The stem carries a piston's push to a plastic button that shuts a gas valve: up to 265 N down, a 0.45 mm lift, a million times a year at up to 150 °C in dry air. Heights are from the button's lowest point, valve shut. The button is 8.94 mm across from 1.3 to its back at 3.0, tapers below that to 7.8 mm near its face, and must be held for good without standing proud of it. A fixed guide bore of 11 mm runs from 0.85 to 6.45, with a 15 mm room above it up to 10.65; if the valve's seat is lost, the stem may fall only 0.3 mm further. The piston's 4.9 mm rod ends at 8.75 with an M3 thread 5.8 mm deep, and the stem is screwed into it with a spanner. Quantity: 3,000 a year.

Holding the button without a screw or glue calls for a ductile metal that can be staked, so the stem is 304 stainless, turned in one piece.

Its head is 10.8 mm across, 0.2 mm under the guide bore. The pocket is 9 mm wide with its floor at 3.0 mm. Around its mouth stands a lip 0.4 mm thick, which is bent in over the button's taper and ends 0.7 mm above the button's lowest point, clear of what it presses.

Above the guide sits a 14 mm collar, 2 mm thick. Its underside is 0.3 mm over the guide's top when shut, so it catches the stem if both the seat and the walls around it fail. Two flats 12 mm apart take the spanner.

The collar's top bears on the end of the rod and carries the push. The M3 stud, 5 mm long, only keeps the two together.

The part in OpenSCAD (millimetres):

```openscad
// Stem. Its zero is the end of the lip, 0.7 above the button's lowest point.

$fn = 96;
eps = 0.01;

M3 = 3;
M3_P = 0.5;
EDGE = 0.2;
STROKE = 0.45;
LEDGE_Z = 30;
FOIL_T = 0.1;
FOILS = 2;
DOME_H = 0.65;
DOME_PRELOAD = 0.05;  // left at full lift
BUTTON_D = 8.94;
BUTTON_H = 3;
BUTTON_SHOULDER = 1.3;
CROWN_D = 7.8;
CROWN_R = 45;
BUTTON_Z = LEDGE_Z + DOME_H + FOILS * FOIL_T - DOME_PRELOAD - STROKE;
BONNET_Z = LEDGE_Z + FOILS * FOIL_T;
GUIDE_D = 11;
GUIDE_H = 6.6;
POCKET_D = 9;
POCKET_H = 2.3;
LIP_D = 9.8;
STEM_Z = BUTTON_Z + BUTTON_H - POCKET_H;
HEAD_D = GUIDE_D - 0.2;
OVERTRAVEL = 0.3;
HEAD_H = BONNET_Z + GUIDE_H + OVERTRAVEL - STEM_Z;
COLLAR_D = 14;
COLLAR_H = 2;
COLLAR_AF = 12;
STUD_L = 5;
STUD_RELIEF = 1;
STEM_H = HEAD_H + COLLAR_H;

// Diameter of the relief and the start chamfer of a male thread.
function root(major, pitch) = round((major - 1.35 * pitch) * 10) / 10;

// Rise of the button's face at a diameter.
function crown(d) = d * d / (8 * CROWN_R);

// Revolves a half section of [diameter, z] points about z.
module turned(profile) {
    rotate_extrude()
        polygon([for (p = profile) [p[0] / 2, p[1]]]);
}

staked = true;

tip = STEM_H + STUD_L;
neck = root(M3, M3_P);
lip = BUTTON_Z + BUTTON_SHOULDER - STEM_Z;
lean = staked
    ? POCKET_D - BUTTON_D + (BUTTON_D - CROWN_D) * lip / (BUTTON_SHOULDER - crown(CROWN_D))
    : 0;

difference() {
    turned([
        [0, POCKET_H], [POCKET_D, POCKET_H], [POCKET_D, lip],
        [POCKET_D - lean, 0], [LIP_D - lean, 0], [LIP_D, lip],
        [HEAD_D - 2 * EDGE, lip], [HEAD_D, lip + EDGE], [HEAD_D, HEAD_H],
        [COLLAR_D, HEAD_H], [COLLAR_D, STEM_H],
        [neck, STEM_H], [neck, STEM_H + STUD_RELIEF], [M3, STEM_H + STUD_RELIEF],
        [M3, tip - (M3 - neck) / 2], [neck, tip], [0, tip]
    ]);

    // spanner flats
    for (side = [-1, 1])
        translate([side * (COLLAR_AF + COLLAR_D) / 2, 0, STEM_H / 2])
            cube([COLLAR_D, COLLAR_D, STEM_H + 2 * eps], center = true);
}
```
